Body of a 25 kN screw jack. It holds a lifting screw and, above it, a worm shaft at right angles. Datum: the screw line, midway between the mounting faces.

- Mounting faces 105 mm apart. Four M12 bolts pass through, 60 mm either side, 46.5 below and 82.5 above.
- A cover in each face: M90x2 thread to 17.5 mm deep, then an 86.93 pilot to 30 deep. Lockable at any angle.
- Worm line 45 ±0.05 mm above. Each end has a 52 x 15 bearing from 46.5 mm out, a 0.5 shim, a DIN 472 circlip at 62 and a 7 mm seal. Couplings start at 77.
- A worm wheel, 71 x 19 mm, enters through a face 6.5 mm low.
- Motor adaptors: five M6 on a 79 mm circle round the worm, at 0, 24, 156, 180 and 270°, where 270° points down to the screw line.
- G1 grease filler and markings on top.
- Loads: 25 kN along the screw, 2.6 kN along the worm, both ways.
- Height up to 175 mm. Indoors. 1,500 a year.

Two bearing lines must stay square and 45 mm apart under 25 kN, in a body needed 1,500 times a year. That suits cast iron, sand cast with a core for the gear room and then machined.

The room is 98 mm across and 56 wide, with 6 mm rounded edges for the core. It leaves an 87 mm pilot land 6 mm long at each side. A relief of 90.5 x 4 mm separates land and thread, so the threading tool can run out. The lowered wheel reaches 42 mm below the screw line, inside the land's 43.5.

The width of 147 mm covers the seals and stops 3.5 mm short of each coupling. The thinnest iron, about 3.4 mm, lies between the circlip grooves and the upper bolt holes.

Two M10 holes in one side wall meet the cover threads, for set screws that lock at any angle. Ten sunk fields on top take the markings.

CAD program (CadQuery, mm):

```python
"""Housing. Origin on the screw's axis (Y), in the plane of the worm (along X)."""

from math import cos, radians, sin, sqrt
import cadquery as cq

CENTRES = 45
BALL_D = 52
BALL_W = 15
BALL_SEAT = BALL_D + 0.015
BALL_AT = 46.5  # inner face, from the middle
SHIM_T = 0.5
END_FLOAT = 0.1
CLIP_D, CLIP_T, CLIP_GROOVE_W = 55, 2, 2.15  # DIN 472 for a bore of 52
CLIP_AT = BALL_AT + BALL_W + END_FLOAT / 2 + SHIM_T
WIDTH, DEPTH, HEIGHT, AXIS_H, EDGE = 147, 105, 153, 57, 1.5
TOP, MIDDLE = HEIGHT - AXIS_H, HEIGHT / 2 - AXIS_H
BOLT_D, BOLT_X, BOLT_Z, BOLT_EDGE = 13.5, 120, 129, 10.5  # four M12 bolts
BOLTS = [(x * BOLT_X / 2, BOLT_EDGE - AXIS_H + z * BOLT_Z) for x in (-1, 1) for z in (0, 1)]
ROOM_D, ROOM_W, ROOM_DEPTH, ROOM_TOP, ROOM_R = 98, 86, 56, 78, 6  # cored gear room
FLANGE_TAP, FLANGE_TAP_L, FLANGE_DRILL_L, FLANGE_PCD = 6, 12, 16, 79  # for a motor adaptor
FLANGE_HOLES = [(FLANGE_PCD / 2 * cos(radians(a)), CENTRES + FLANGE_PCD / 2 * sin(radians(a))) for a in (0, 24, 156, 180, 270)]
LOCK_D = 10
LOCK_Y = 39.5
PLUG_D = 33.25
PLUG_MOUTH = 37
MOUTH, MOUTH_ANGLE = 1, 60  # lead-in of the worm's bore
FIELD_DEPTH, FIELD_R = 1.5, 1.5
FIELDS = [(-42, 35.5, 36, 7), (42, 35.5, 36, 7), (41, 24.5, 13, 5), (31.5, 15.5, 7, 5), (50.5, 15.5, 7, 5), (33, 4, 10, 5),
          (49.5, 4, 9, 5), (41, -12.5, 26, 5), (38, -30, 20, 4), (50.5, -36, 7, 4)]  # sunk marking fields: x, y, length, width
COVER_D = 90
PILOT_BORE = 87
PILOT_END = 34
RUNOUT_D, RUNOUT_W = 90.5, 4  # relief between the pilot bore and the thread


def make_gear_room():
    shoulder = sqrt((ROOM_D / 2) ** 2 - (ROOM_W / 2) ** 2)  # where the round meets the straight sides
    return (
        cq.Workplane("XZ", origin=(0, ROOM_DEPTH / 2, 0))
        .moveTo(-ROOM_W / 2, shoulder)
        .threePointArc((0, -ROOM_D / 2), (ROOM_W / 2, shoulder))
        .lineTo(ROOM_W / 2, ROOM_TOP)
        .lineTo(-ROOM_W / 2, ROOM_TOP)
        .close()
        .extrude(ROOM_DEPTH)
        .edges("|Y")
        .fillet(2 * ROOM_R)
        .faces("|Y")
        .edges()
        .fillet(ROOM_R)
    )


room = make_gear_room()
housing = (
    cq.Workplane("XY", origin=(0, 0, MIDDLE))
    .box(WIDTH, DEPTH, HEIGHT)
    .edges("|Y")
    .chamfer(EDGE)
    .cut(room)
)
bores = (
    cq.Workplane("XZ", origin=(0, DEPTH / 2, 0))
    .circle(PILOT_BORE / 2)
    .pushPoints(BOLTS)
    .circle(BOLT_D / 2)
    .extrude(DEPTH)
)
housing = housing.cut(bores)

for side in (-1, 1):
    pilot_end = cq.Workplane("XZ", origin=(0, side * PILOT_END, 0))
    runout = pilot_end.circle(RUNOUT_D / 2).extrude(-side * RUNOUT_W)
    cover = (
        cq.Workplane("XZ", origin=(0, side * PILOT_END, 0))
        .circle(COVER_D / 2)
        .extrude(-side * DEPTH / 2)
    )
    housing = housing.cut(runout).cut(cover)

    face = cq.Plane(origin=(side * WIDTH / 2, 0, 0), xDir=(0, side, 0), normal=(side, 0, 0))
    housing = (
        housing.copyWorkplane(cq.Workplane(face))
        .pushPoints([(0, CENTRES)])
        .cskHole(BALL_SEAT, BALL_D + 2 * MOUTH, MOUTH_ANGLE, depth=WIDTH / 2)
        .pushPoints(FLANGE_HOLES)
        .hole(FLANGE_TAP, FLANGE_TAP_L)
        .pushPoints(FLANGE_HOLES)
        .hole(FLANGE_TAP - 1, FLANGE_DRILL_L)
    )
    clip_groove = (
        cq.Workplane("YZ", origin=(side * (CLIP_AT + CLIP_T), 0, CENTRES))
        .circle(CLIP_D / 2)
        .extrude(-side * CLIP_GROOVE_W)
    )
    housing = housing.cut(clip_groove)

locks = (
    cq.Workplane("YZ")
    .pushPoints([(-LOCK_Y, 0), (LOCK_Y, 0)])
    .circle(LOCK_D / 2)
    .extrude(-WIDTH)
)
housing = (
    housing.cut(locks)
    .copyWorkplane(cq.Workplane("XY", origin=(0, 0, TOP)))
    .pushPoints([(0, 0)])
    .cskHole(PLUG_D, PLUG_MOUTH, 90, depth=TOP - CENTRES)
)

for x, y, length, width in FIELDS:
    field = (
        cq.Workplane("XY", origin=(x, y, TOP))
        .rect(length, width)
        .extrude(-FIELD_DEPTH)
        .edges("|Z")
        .fillet(FIELD_R)
    )
    housing = housing.cut(field)

result = housing
```
